- Relieves the strain on a flat moving PTFE cable, 10.4 × 1.3 mm, where it leaves a linear carriage and where it enters the frame.
- The cable lies in a groove 11 mm wide and 2.8 mm deep, in an aluminium shelf.
- On the cable lies a pad of solid rubber, 50 Shore A, 10.4 × 10 × 2 mm, to be bonded to this part.
- From the cable's centreline: two M2.5 threads stand 9 mm to one side, 6 mm apart along the cable. On the other side the shelf ends 7 mm out, and there is no room for screws.
- It should resist a pull of about 35 N without marking the jacket.
- It comes off whenever the cable is changed. The shelf reaches 100 °C.
- 600 a year, two per machine.

With screws on one side only, the part is a short cantilever over the groove. Spring steel, 1.5 mm thick, keeps it flat: if the pad presses with about 125 N, bending at the screw holes is at most 125 × 9 / (6.2 × 1.5² / 6) = 480 MPa, well below the yield of hard strip, so it can be refitted.

Cable and pad together are 3.3 mm high in a 2.8 mm groove. Screwing the bar down flat therefore squeezes the rubber by up to 0.5 mm, a set amount that doesn't depend on the fitter's hand. With friction of 0.15 on both faces, that holds about 37 N, to be confirmed by a pull test.

That is the grip of a new pad. Rubber kept squeezed at 100 °C loses much of its push, and a loss of 6% already brings the grip below 35 N. So before the parts are made, the groove must be changed to 2.6 mm deep, and the pad must be of silicone rubber, which keeps its push far better at this heat than common rubber. The squeeze is then 0.7 mm. Rubber stiffens as it is squeezed: with h the share of its height that is left, its push goes as 1/h² − h, which is 1.03 at 0.75 and 1.72 at 0.65. The pad therefore presses with about 125 × 1.72 / 1.03 = 209 N, which holds about 63 N when new and 35 N after 44% is lost. Bending at the holes rises to about 810 MPa, still below the yield of hard strip. The pull test should be repeated with a pad that has been kept squeezed at 100 °C, and the jacket checked for marks, as the pad now presses harder on it.

The bar is 18 × 12 mm. It ends level with the groove's far edge, has 1 mm corner radii and two 2.9 mm holes. It is laser-cut from hard strip, tumbled to take the edges off, and blackened.

The model, in CadQuery:

```python
"""Clamp bar."""

import cadquery as cq

CLEAR = {2: 2.4, 2.5: 2.9, 3: 3.4, 4: 4.5}
GRIP_W = 11
BAR_L = 18
BAR_W = 12
BAR_T = 1.5
BAR_REACH = 9
BAR_PITCH = 6
BOX_R = 1

BAR_SCREWS = [(BAR_REACH, side * BAR_PITCH / 2) for side in (-1, 1)]

# Origin: over the cable's middle.
bar = (
    cq.Workplane("XY")
    .center((BAR_L - GRIP_W) / 2, 0)
    .rect(BAR_L, BAR_W)
    .extrude(BAR_T)
    .edges("|Z")
    .fillet(BOX_R)
)
screw_holes = (
    cq.Workplane("XY")
    .pushPoints(BAR_SCREWS)
    .circle(CLEAR[2.5] / 2)
    .extrude(BAR_T)
)

result = bar.cut(screw_holes)
```
